At the bow of a plastic survey boat is an eye for a tether or recovery line. This part spreads its pull into the hull.

The eye is a staple of 7 mm stainless 316 rod, with two legs 50 mm apart along the boat. Datum: midway between the legs, on the flat floor of a recess in the foredeck. The hull has three sealed M4 threads in that floor: one 42 mm aft on the centre line, and two 40 mm forward, 13 mm to each side. The recess is 64 mm wide, with 6 mm radii at the foot of its walls, and its aft wall is 67 mm aft of the datum. It is open toward the bow, where the flat floor ends about 50 mm forward of the datum.

The line may pull with 200 N, straight up at worst for this part. It is always wet, and ropes and hands pass over it. We build 120 boats a year.

The three threads form a long triangle, so the plate is that triangle, carried 9 mm beyond each hole's centre: 100 mm long and 44 wide at its broad end. That sits on the recess floor clear of the radii, and has no sharp corner for a rope.

I cut it by laser from 4 mm 316, the eye's own metal, so that the two weld well and neither rusts. The legs stand in 7.2 mm holes and can be welded from below, out of sight. The welds are then ground flush, so that the plate lies flat on the floor.

The line can slide along the eye, at worst to the aft leg, whose screw then holds 200 N x 65/82 = 159 N. The plate bends most at that leg, 17 mm from the screw: 159 N x 17 mm = 2.7 N m over 44 mm³, or 61 MPa, where 316 yields at about 200 MPa. The thickness also takes the M4 countersinks, which are 2.25 mm deep, so the heads lie flush. Tumbling breaks the cut edges.

CAD program (OpenSCAD, mm):

```openscad
// Bow plate.

$fn = 96;

BOW_PLATE_T = 4;
BOW_PLATE_R = 9;
BOW_HOLES = [[865, 0], [947, 13], [947, -13]];
EYE_X = 907;
EYE_SPAN = 50;
EYE_D = 7;

SCREW_D = 4.5;
SCREW_HEAD_D = 9;
eps = 0.01;

holes = [for (p = BOW_HOLES) [p[0] - EYE_X, p[1]]];

// Through hole with a 90 degree countersink, its head at z = 0
module countersunk_hole(depth) {
    sink = (SCREW_HEAD_D - SCREW_D) / 2;
    translate([0, 0, -depth - eps])
        cylinder(d = SCREW_D, h = depth + 2 * eps);
    translate([0, 0, -sink])
        cylinder(r1 = SCREW_D / 2, r2 = SCREW_HEAD_D / 2 + eps, h = sink + eps);
}

difference() {
    linear_extrude(BOW_PLATE_T)
        difference() {
            offset(r = BOW_PLATE_R)
                polygon(holes);
            for (x = [-EYE_SPAN / 2, EYE_SPAN / 2])
                translate([x, 0])
                    circle(EYE_D / 2 + 0.1);
        }
    for (p = holes)
        translate([p[0], p[1], BOW_PLATE_T])
            countersunk_hole(BOW_PLATE_T);
}
```
